Core of a toy drone's rotor unit, 200,000 a year. Datum: rotor axis; x outward along the arm; z 0 at the arm's seam.

- Motor: 8.5 x 20 mm, shaft down, axis at x -11.25, lower end at z 0.5. It must be cooled. Its gears, the larger 20 mm across, run below z -0.5.
- Two bearings, 3 x 6 x 2 mm, on the rotor axis, with outer faces at z -0.5 and 20.5.
- The hollow arm is 7.8 mm wide inside. Its bed, at z -2.4, has a 2.05 mm peg, 3 mm high, at x -27.1. Screws at x -31.1 and -23.1 pull 3.4 mm bosses down to z 0.2. Two 0.8 mm wires pass.
- Gear cover: meets it at z -1.8, screws at radius 12.9, ±90°.
- Motor cap: meets it at z 5.5, screws from below at radius 11.9, ±118°, into 3.4 mm bosses that reach down to z 0.5.
- Bumper: tongue 12 x 2.4 mm between z 3.1 and 5.5, screw at x 11.9, from below into the motor cap. It brings 4 N upward at x 85.

Gear centres matter most here, so one moulding holds both motor and rotor bearings, and one half of its mould forms the motor's seat and the tower's bore. The lower bearing's seat opens downward and comes from the other half, so the halves must be well aligned. ABS keeps its size well and takes thread-forming screws.

A 1 mm deck, 29.6 mm across, carries a bearing tower about 8 mm thick and the motor's seat, tied by a rib. Six small ribs in each seat crush as the steel part is pressed in, so normal moulding scatter still gives a firm fit. Two curved slots in the deck cool the motor.

The tongue into the arm is a channel, 7.4 mm wide and 5.7 mm deep. Its floor is 2.6 mm thick, the space between bed and bosses. A 2.0 mm hole grips the peg, so the unit stays put until the screws are in. Slots of 0.9 mm in the rails lead the wires past the bosses.

The bumper's 4 N acts 100 mm from the tongue's root: 400 N mm on a section modulus of about 12 mm³ gives 33 MPa, against 42 MPa for ABS.

CAD program (CadQuery, mm):

```python
"""Motor holder."""

from math import cos, radians, sin, sqrt, tan
import cadquery as cq

WALL = 1.0
THIN = 0.9
DRAFT = 0.7
ROTOR_XY = 77.5
REACH = ROTOR_XY * sqrt(2)
PILOT, CLEAR, HEAD_ROOM, BOSS, PILLAR = 1.4, 2.0, 3.6, 3.4, 5.4
PILOT_DEPTH = 4.7
CRUSH = 0.045  # how far a crush rib stands into what it grips
TONGUE_W, TONGUE_LOW, TONGUE_FLOOR, TONGUE_TOP, TONGUE_TAIL = 7.4, -2.4, 0.2, 3.3, 2.8
TONGUE_END = 75.6
BED_END = 91.6
TIP_SCREWS = (78.5, 86.5)
TIP_PEG = sum(TIP_SCREWS) / 2
TIP_PEG_D = 2
TIP_PEG_L = 3
WIRE_ASIDE, WIRE_SLOT, WIRE_FLOOR = 2.25, 0.9, 1.9  # the slots for the motor's wires in the tongue
POD_R, POD_RIM, POD_TOP, DECK = 14.8, -1.8, 5.5, 0.5
TOWER_R, TOWER_TOP = 4.15, 20.5
HOOD_R = 5.45
CAP_SCREW_R, CAP_SCREW_ANGLES, COVER_SCREW_R, COVER_SCREW_ANGLES = 11.9, (-118, 118), 12.9, (-90, 90)
MOTOR_D = 8.5
MODULE = 0.3
PINION_TEETH = 10
GEAR_TEETH = 65
CENTRES = MODULE * (PINION_TEETH + GEAR_TEETH) / 2
BEARING_D = 6
BEARING_W = 2
BEARING_Z = (-DECK, TOWER_TOP - BEARING_W)
GUARD_TONGUE_W = 12
GUARD_TONGUE_T = 2.4


def polar(r, angle):
    return r * cos(radians(angle)), r * sin(radians(angle))


CAP_SCREWS = [polar(CAP_SCREW_R, angle) for angle in CAP_SCREW_ANGLES]
COVER_SCREWS = [polar(COVER_SCREW_R, angle) for angle in COVER_SCREW_ANGLES]
GUARD_SCREW, GUARD_LOW, MOTOR_AT = [(CAP_SCREW_R, 0)], POD_TOP - GUARD_TONGUE_T, [(-CENTRES, 0)]


def post(points, d, root, tip, draft=DRAFT):
    """Round bosses, or cored holes, of diameter d at the tip, with draft toward the root."""
    height, base = abs(tip - root), cq.Vector(0, 0, min(root, tip))
    radii = (d / 2 + height * tan(radians(draft)), d / 2)[:: 1 if tip > root else -1]
    if draft:
        solid = cq.Solid.makeCone(*radii, height, base)
    else:
        solid = cq.Solid.makeCylinder(d / 2, height, base)
    return cq.Workplane("XY").pushPoints(points).eachpoint(solid)


def bore(points, d, start, end):
    """Short holes without draft."""
    return post(points, d, start, end, 0)


def pilot(points, mouth, end):
    """Cored holes for the thread-forming screws, which narrow from the mouth."""
    return post(points, PILOT, end, mouth, -0.55)


def lead_in(points, d, mouth, depth):
    """A chamfer at the mouth of holes of diameter d; a negative depth runs downward."""
    return post(points, d, mouth, mouth + depth, 30)


def ribbed_seat(at, d, start, end):
    """A seat for a steel round of diameter d, which crushes its six ribs."""
    plane = cq.Workplane("XY", origin=(*at, start))
    ribs = plane.polarArray(d / 2 - CRUSH + 0.6, 0, 360, 6).circle(0.6).extrude(end - start)
    return plane.circle(d / 2 + 0.04).extrude(end - start).cut(ribs)


def rib(x, y, root, tip, draft=DRAFT):
    """A rib, or a pocket, that spans x and y at its tip, with draft toward the root."""
    more = 2 * abs(tip - root) * tan(radians(draft))
    width, depth = abs(x[1] - x[0]), abs(y[1] - y[0])
    return (
        cq.Workplane("XY", origin=(sum(x) / 2, sum(y) / 2, root))
        .rect(width + more, depth + more)
        .workplane(offset=tip - root)
        .rect(width, depth)
        .loft(ruled=True)
    )


def arc_slot(r, width, start, arc):
    """The outline of a slot with round ends along an arc about the origin."""
    inner, outer, middle, end = r - width / 2, r + width / 2, start + arc / 2, start + arc
    return (
        cq.Workplane("XY", origin=(0, 0, -DECK))
        .moveTo(*polar(inner, start))
        .threePointArc(polar(inner, middle), polar(inner, end))
        .tangentArcPoint(polar(outer, end), relative=False)
        .threePointArc(polar(outer, middle), polar(outer, start))
        .tangentArcPoint(polar(inner, start), relative=False)
        .close()
    )


def tongue():
    """The tongue, as it lies in an arm along x, which counts here from the drone's centre, not from the rotor axis: a floor that the screws clamp, two rails, and a slot for a wire inside each."""
    half, root, pocket = TONGUE_W / 2, REACH - POD_R - 0.1, BOSS + 0.3
    seat = REACH - CENTRES - HOOD_R
    right = [(half - 0.7, TONGUE_LOW), (half - 0.03, TONGUE_LOW + 0.9), (half, 0), (half - 0.04, TONGUE_TOP)]
    side_view = (
        cq.Workplane("XZ")
        .polyline([(TONGUE_END + 0.4, TONGUE_LOW), (BED_END, TONGUE_LOW), (seat, POD_RIM + 0.1), (root, POD_RIM + 0.1), (root, TONGUE_TOP), (TIP_SCREWS[1] - 1, TONGUE_TOP),
                   (TONGUE_END + 0.04, TONGUE_TAIL), (TONGUE_END, 0), (TONGUE_END + 0.03, TONGUE_LOW + 0.4)])
        .close()
        .extrude(TONGUE_W, both=True)
    )
    part = (
        cq.Workplane("YZ", origin=(TONGUE_END - 1, 0, 0))
        .polyline(right + [(-y, z) for y, z in reversed(right)])
        .close()
        .extrude(root - TONGUE_END + 1)
        .intersect(side_view)
    )
    outside = WIRE_ASIDE + WIRE_SLOT / 2 - 0.02
    for side in (-1, 1):
        part = part.cut(rib((TONGUE_END - 1, root), (side * (outside - WIRE_SLOT), side * outside), TONGUE_TOP, WIRE_FLOOR))
    # Pockets for the upper frame's bosses, and the room where the wires come down from the motor cap
    for span in [(s - pocket / 2, s + pocket / 2) for s in TIP_SCREWS] + [(TIP_SCREWS[1] + pocket / 2 + 1.1, root)]:
        part = part.cut(rib(span, (-pocket / 2, pocket / 2), TONGUE_TOP, TONGUE_FLOOR, 2))
    return (
        part.cut(bore([(s, 0) for s in TIP_SCREWS], CLEAR, TONGUE_LOW, TONGUE_FLOOR))
        .cut(bore([(TIP_PEG, 0)], TIP_PEG_D, TONGUE_LOW, TONGUE_LOW + TIP_PEG_L))
        .cut(post([(TIP_PEG, 0)], TIP_PEG_D - 0.4, TONGUE_LOW + TIP_PEG_L, TONGUE_TAIL - 0.8, 3))
        .cut(lead_in([(TIP_PEG, 0)], TIP_PEG_D, TONGUE_LOW, 0.3))
    )


def make_motor_holder():
    part = (
        cq.Workplane("XZ")
        .polyline([(0, -DECK), (POD_R - WALL, -DECK), (POD_R - WALL, POD_RIM), (POD_R - 0.1, POD_RIM), (POD_R, 0), (POD_R - 0.1, POD_TOP),
                   (POD_R - WALL, POD_TOP), (POD_R - WALL - 0.1, DECK), (TOWER_R, DECK), (TOWER_R - 0.2, TOWER_TOP), (0, TOWER_TOP)])
        .close()
        .revolve(360, (0, 0, 0), (0, 1, 0))
    )
    # The motor's seat, its web to the tower, and the tongue
    hood = post(MOTOR_AT, 2 * HOOD_R, POD_RIM, -DECK, draft=0).cut(bore([(0, 0)], 2 * POD_R - WALL, POD_RIM, -DECK))
    part = (
        part.union(post(MOTOR_AT, 2 * HOOD_R - 0.1, -DECK, POD_TOP))
        .union(hood)
        .union(rib((-CENTRES, 0), (-THIN / 2, THIN / 2), 0, POD_TOP))
        .union(tongue().translate((-REACH, 0, 0)))
        .cut(post(MOTOR_AT, MOTOR_D + 0.12, POD_TOP, DECK + 3, 3))
        .cut(ribbed_seat(MOTOR_AT[0], MOTOR_D, DECK, DECK + 3))
        .cut(bore(MOTOR_AT, 4.8, POD_RIM, DECK))
    )
    # Seats for two MR63 bearings
    part = part.cut(post([(0, 0)], BEARING_D - 1.1, TOWER_TOP, 0))
    for z in BEARING_Z:
        part = part.cut(ribbed_seat((0, 0), BEARING_D, z, z + BEARING_W))
    for mouth, depth in ((-DECK, 0.3), (TOWER_TOP, -0.3)):
        part = part.cut(lead_in([(0, 0)], BEARING_D - 0.1, mouth, depth))
    # Bosses for the gear cover, the guard's pillar, and slots that cool the motor
    part = (
        part.union(post(COVER_SCREWS, BOSS, -DECK, POD_RIM, draft=0))
        .union(post(COVER_SCREWS, BOSS, -DECK, POD_RIM + PILOT_DEPTH + THIN))
        .cut(pilot(COVER_SCREWS, POD_RIM, POD_RIM + PILOT_DEPTH))
        .union(post(GUARD_SCREW, PILLAR, 0, GUARD_LOW))
        .cut(post(GUARD_SCREW, HEAD_ROOM, POD_RIM, GUARD_LOW - THIN))
        .cut(bore(CAP_SCREWS + GUARD_SCREW, CLEAR, -DECK, POD_TOP))
    )
    for start, arc in ((38, 64), (-102, 64)):
        part = part.cut(arc_slot(7.6, 4.4, start, arc).extrude(2 * DECK))
    return part.cut(rib((TOWER_R + 4, POD_R + 1), (-GUARD_TONGUE_W / 2 - 0.1, GUARD_TONGUE_W / 2 + 0.1), POD_TOP, GUARD_LOW, 0))


result = make_motor_holder()
```
